- Keeps water out where a 6.5 mm round cable enters a motor's outlet (IP67).
- The cable is pushed through it by hand, before the gland is tightened.
- Chamber: a round bore in the outlet's neck, 8.28 mm across at its floor and about 8.4 mm at its mouth. The floor has a 7 mm hole for the cable.
- A stiff ring closes the mouth. With the gland's nut fully home, it stands 4.4 mm from the floor.
- 20,000 are needed each year.

A plain sleeve is enough, since the ring squeezes it endwise and it can only swell against the cable and the bore. It is pressed from nitrile rubber.

The outside is 8.28 mm, so it drops in to the chamber's floor. The bore is 6.2 mm, 0.3 mm under the cable, so it already grips before the nut turns. It is 4.2 mm long. A 6.5 mm cable widens the bore and so drives the rubber out to about 4.7 mm, which the ring presses back by 6% to 4.4 mm.

The weak spot is volume, and it sets the length. A bush of 5.18 mm, which shortens by 15% to reach 4.4 mm, holds 122 mm³, and the chamber round a 6.5 mm cable only about 94. With that bush the nut comes fully home only if the jacket is squeezed to about 5.8 mm. Otherwise it stops early, with the seal tight: round a 6.5 mm cable the rubber fills about 5.7 mm of the bore, which leaves the ring 1.3 mm short of its place. At 4.2 mm the bush holds 99 mm³, and the jacket need only give to about 6.4 mm. A cable thinner than that isn't squeezed by the ring. This has to be tried on the real cable, at its thinnest too.

The model, in CadQuery:

```python
"""Power gland bush. It lies along Z, and z = 0 is its middle, not the chamber's floor."""

import cadquery as cq

POWER_CABLE = 6.5
BUSH_FREE_L, BUSH_GRIP = 4.2, 0.3  # length before the cable lengthens it, set by the chamber's volume, and how much its bore is under the cable
GLAND_ROOM = 0.95

bush = (
    cq.Workplane("XY")
    .circle(POWER_CABLE / 2 + GLAND_ROOM - 0.06)
    .circle((POWER_CABLE - BUSH_GRIP) / 2)
    .extrude(BUSH_FREE_L / 2, both=True)
)

result = bush
```
